An actuator lifts a scrubber's brush deck through a pair of these, then has to let the deck rest on the floor by its own weight. The datum is the centre of the actuator's pin at the moment it begins to lift.
- The pin is 6 mm; the actuator's eye, 20 wide, sits between the two parts.
- They stand on a steel plate whose top is 94 below the pin. There is room for a foot from 35 to 95 behind it.
- The actuator gives 900 N in all, pulling up and rearward at 47 degrees above level.
- With the ram run out, the pin stands about 15 lower. From there the deck must be free to sink 11 as the bristles wear, and to rise 12 over uneven floor.
- Spray and detergent.
- 600 a year.

A slot gives the lift and the freedom in one flat piece. Its upper end is the lifting point. It is 6.4 wide and 30 between end centres, so the run-out pin stands near the middle, with about 15 free each way for the 11 and 12 asked.

Each lug takes 450 N. The foot's middle is 64 behind the pin and 94 below it, so the pull bends the foot with about 450 × (64 × 0.74 + 94 × 0.68) = 50 N m. A foot 52 long in 5 mm plate carries that at 22 MPa; the slimmer arm above it, 38 wide, sees about 35, against 235.

At the top the lug is 24 wide, which leaves 8.8 of steel on each side of the slot and above the pin. From there it slopes back to the foot, with 20 mm radii where the outline turns.

It is laser cut from S235, has no hand, and is coated with the deck after welding.

CAD program (build123d, mm):

```python
"""Float lug."""

from build123d import *

PLATE = 5
SHEET = 3
LUG_W = 24
DECK_Z = 86
DECK_TOP = DECK_Z + SHEET + PLATE
EYE_D = 6.4
DECK_PIN = (-183, 188)
DECK_FLOAT = 30
FLOAT_FOOT = (-145, -93)


def outline(points):
    """A polygon as a sketch of its own; a third number rounds that corner."""
    with BuildSketch(mode=Mode.PRIVATE) as shape:
        area = sum(a[0] * b[1] - a[1] * b[0] for a, b in zip(points, points[1:] + points[:1]))
        Polygon(*[p[:2] for p in (points if area > 0 else points[::-1])], align=None)
        for x, y, *radius in points:
            if radius and radius[0]:
                fillet(shape.vertices().sort_by_distance((x, y))[0], radius[0])
    return shape.sketch


def slotted_lug(travel, foot):
    """The actuator's pin lifts it by the slot's upper end, which is the origin. Run out, the pin stands free in the slot, and the tool follows the floor."""
    with BuildPart() as lug:
        with BuildSketch():
            add(outline([(-LUG_W / 2, LUG_W / 2, 10), (LUG_W / 2, LUG_W / 2, 10), *foot]))
            with Locations((0, -travel / 2)):
                SlotCenterToCenter(travel, EYE_D, rotation=90, mode=Mode.SUBTRACT)
        extrude(amount=PLATE)
    return lug.part


x, z = DECK_PIN

result = slotted_lug(DECK_FLOAT, [(LUG_W / 2, -10, 20), *[(end - x, DECK_TOP - z) for end in FLOAT_FOOT[::-1]], (-LUG_W / 2, -DECK_FLOAT - 8, 20)])
```
